Please design the electronics box of a small camera boat; 50 a year. The datum is the centre of its underside, with y aft and z up.

- Below: two flat rails, centred on x = ±18.5, with M3 screws coming up at y = ±27. A camera mount, 22 wide, has a key 14 long and 3 high centred on (0, -8), and M3 screws at (0, -27) and (0, 11). All screws enter 3.8 mm.
- Inside: an octagonal board, 84 across flats, underside at z = 10, with eight 3.2 holes on radius 41, the first at 22.5 degrees. Screw heads on radius 22 stand 2.4 below it. Wires run above it.
- Back: a power plug with an 8.5 neck at x = 0, z = 18.1. With the lid off, a USB Micro-B plug enters above it.
- Top: a snap-on lid seats at z = 33. Its lip is 93.2 across flats and 5 deep, grooved on the four diagonal sides 3 below the seat. At the back the lid has a tongue, 11.6 wide in the wall and 16 wide just inside it, that reaches down to z = 18.3 and fits round the power plug's neck.

A hand may push the camera with 20 N, 118 mm below the datum. Splashes wet the outside and the underside.

The floor must stay closed while it carries 20 x 0.118 = 2.4 N m. PETG printed floor down suits 50 a year and gives a floor with no joints.

An octagon 96 across flats with 2 mm walls leaves 4 mm a side round the board. Four posts take M3 inserts and the other four carry 2.8 mm pegs that locate the board.

The six screws from below enter blind bosses 7.5 high with holes 6 deep, so 1.5 mm stays shut above each. The key's pocket is roofed too. A sideways push puts about 107 N on each mount screw, so 3 mm cross ribs lead from those bosses to the rail screws, from the after boss by way of 1.6 mm side ribs, and a long rib runs on to the end walls.

The rim is rebated 0.8 for the lip. Four nubs, 16 long, catch it by 0.6. A 12 mm hatch, open at the top, takes both plugs. The lid's tongue shuts it above the power plug against splashes, and laps its edges by 2 mm from inside. Two notches beside it admit a blade to prise off the lid.

The model, in build123d:

```python
"""Box."""

import math
from build123d import *

LEAD_IN = 0.4
SLIP = 0.2  # play a side between printed pieces
ON_BASE = (Align.CENTER, Align.CENTER, Align.MIN)
FLOAT_X = 55.5
FRAME_W = 75
RING_R = 32
INNER_RAIL_W = 12
HULL_BOLT_X = FLOAT_X + RING_R - FRAME_W + INNER_RAIL_W / 2
HULL_BOLT_Y = 27
BOX_AF, BOX_H, BOX_R, WALL = 96, 33, 8, 2
LIP_H = 5
REBATE = 0.8
REBATE_RAMP = 2
NUB_L, NUB_H, NUB_RAMP, NUB_HOLD, NUB_DROP, NUB_ANGLES = 16, 0.8, 2.4, 55, 3, (45, 135, 225, 315)  # each catches 0.6 deep
PRY_X, PRY_W, PRY_H = 12.5, 6, 1.5
PLUG_HOLE_D = 8.7
HATCH_W = 12
BOARD_Z, POST_D, PEG_D, PEG_H = 10, 8, 2.8, 2.5
RIB_H, RIB_T, CROSS_RIB_T = 7, 1.6, 3
INSERT_D = 4
INSERT_HOLE_L = 6
HULL_BOSS_H = 7.5
MOUNT_W = 22
MOUNT_L = 50
MOUNT_Y = -8  # the camera hangs forward of the middle and balances the plug and the wires
MOUNT_BOLT_Y = HULL_BOLT_Y + MOUNT_Y
MOUNT_KEY_L, MOUNT_KEY_H = 14, 3
BOARD_T = 1.6
DRIVER_HOLE_R = 41
DRIVER_SCREW_ANGLES = (67.5, 157.5, 247.5, 337.5)
DRIVER_PEG_ANGLES = (22.5, 112.5, 202.5, 292.5)
JACK_AXIS = 6.5
PLUG_RISE = BOARD_Z + BOARD_T + JACK_AXIS


def polar(radius, angle):
    return radius * math.cos(math.radians(angle)), radius * math.sin(math.radians(angle))


def octagon(across_flats, corner):
    with BuildSketch(mode=Mode.PRIVATE) as outline:
        RegularPolygon(across_flats / 2, 8, major_radius=False, rotation=22.5)
        fillet(outline.vertices(), corner)
    return outline.sketch


def rim(part, z):
    """The edges of a part that lie in the plane at height z."""
    return part.edges().filter_by(Plane.XY).filter_by_position(Axis.Z, z - 0.01, z + 0.01)


def snap_section(play=0.0):
    """Section of a nub on the box's wall, and with play of its groove in the lid: a shallow ramp in, and under y = 0 a steep flank that holds until the lid is prised."""
    wall, flank = BOX_AF / 2 - WALL + REBATE, 1 / math.tan(math.radians(NUB_HOLD))
    with BuildSketch(mode=Mode.PRIVATE) as section:
        Polygon((wall, -NUB_H * flank), (wall, NUB_RAMP + 2 * play), (wall - NUB_H - play, LEAD_IN + 2 * play), (wall - NUB_H - play, play * flank), align=None)
    return section.sketch


def hull_bolts():
    return [(x, y) for x in (HULL_BOLT_X, -HULL_BOLT_X) for y in (-HULL_BOLT_Y, HULL_BOLT_Y)]


def mount_bolts():
    return [(0, MOUNT_Y + y) for y in (-MOUNT_BOLT_Y, MOUNT_BOLT_Y)]


pocket_w, pocket_l, pocket_h = MOUNT_W + 2 * SLIP, MOUNT_KEY_L + 2 * SLIP, MOUNT_KEY_H + 0.5
room, rebate = octagon(BOX_AF - 2 * WALL, BOX_R - WALL), octagon(BOX_AF - 2 * (WALL - REBATE), BOX_R - WALL + REBATE)
rebate_z = BOX_H - LIP_H - LEAD_IN
with BuildPart() as box:
    extrude(octagon(BOX_AF, BOX_R), BOX_H)
    chamfer(rim(box, 0), LEAD_IN)
    extrude(Plane.XY.offset(WALL) * room, BOX_H, mode=Mode.SUBTRACT)
    # Rebate for the lid's lip; its foot slopes, and leads the lid's tongue in
    extrude(Plane.XY.offset(rebate_z) * rebate, BOX_H, mode=Mode.SUBTRACT)
    extrude(Plane.XY.offset(rebate_z) * rebate, REBATE_RAMP + 1, dir=(0, 0, -1), taper=math.degrees(math.atan(REBATE / REBATE_RAMP)), mode=Mode.SUBTRACT)
    chamfer(box.faces().sort_by(Axis.Z)[-1].inner_wires()[0].edges(), 0.3)
    for angle in NUB_ANGLES:
        extrude(Plane.XZ.rotated((0, 0, angle)) * Pos(0, BOX_H - NUB_DROP) * snap_section(), NUB_L / 2, both=True)
    # Posts for the driver board: four take inserts, four locate it by pegs
    with Locations(*[polar(DRIVER_HOLE_R, a) for a in DRIVER_SCREW_ANGLES + DRIVER_PEG_ANGLES]):
        with Locations((0, 0, WALL)):
            Cylinder(POST_D / 2, BOARD_Z - WALL, align=ON_BASE)
    with Locations(*[(*polar(DRIVER_HOLE_R, a), BOARD_Z) for a in DRIVER_PEG_ANGLES]):
        Cylinder(PEG_D / 2, PEG_H, align=ON_BASE)
    chamfer(rim(box, BOARD_Z + PEG_H), LEAD_IN)
    with Locations(*[(*polar(DRIVER_HOLE_R, a), BOARD_Z) for a in DRIVER_SCREW_ANGLES]):
        CounterSinkHole(INSERT_D / 2, INSERT_D / 2 + LEAD_IN, INSERT_HOLE_L, 90)
    # Ribs lead the camera's load from the tripod mount's screws to the hull screws and the walls
    with BuildSketch(Plane.XY.offset(WALL)):
        with Locations(*mount_bolts()):
            Rectangle(2 * HULL_BOLT_X, CROSS_RIB_T)
        with GridLocations(2 * HULL_BOLT_X, 0, 2, 1):
            Rectangle(RIB_T, 2 * HULL_BOLT_Y)
        Rectangle(RIB_T, BOX_AF - WALL)
    extrude(amount=RIB_H - WALL)
    # Closed pocket in the floor for the tripod mount's key
    with BuildSketch(Plane.XY.offset(WALL)):
        with Locations((0, MOUNT_Y)):
            RectangleRounded(pocket_w + 2 * WALL, pocket_l + 2 * WALL, WALL)
    extrude(amount=pocket_h)
    with Locations((0, MOUNT_Y)):
        Box(pocket_w, pocket_l, pocket_h, align=ON_BASE, mode=Mode.SUBTRACT)
    chamfer([e for e in rim(box, 0) if e.center().length < MOUNT_L / 2], LEAD_IN)
    # Blind bosses take the inserts of the hull's and the mount's screws from below, so that no hole passes the floor
    with Locations(*hull_bolts(), *mount_bolts()):
        Cylinder(POST_D / 2, HULL_BOSS_H, align=ON_BASE)
        with Locations(Plane.XY.rotated((180, 0, 0))):
            CounterSinkHole(INSERT_D / 2, INSERT_D / 2 + LEAD_IN, INSERT_HOLE_L, 90)
    # Hatch in the back wall for the power plug and the programming lead, and two notches for the blade that prises the lid off
    with BuildSketch(Plane.XZ.offset(-BOX_AF / 2)):
        with Locations((0, PLUG_RISE)):
            Circle(PLUG_HOLE_D / 2)
            Rectangle(HATCH_W, BOX_H, align=(Align.CENTER, Align.MIN))
        with Locations((0, BOX_H)):
            Rectangle(HATCH_W / math.sqrt(2) + 2 * LEAD_IN, HATCH_W / math.sqrt(2) + 2 * LEAD_IN, rotation=45)
        with Locations((-PRY_X, BOX_H), (PRY_X, BOX_H)):
            Rectangle(PRY_W, 2 * PRY_H)
    extrude(amount=WALL, mode=Mode.SUBTRACT)

result = box.part
```
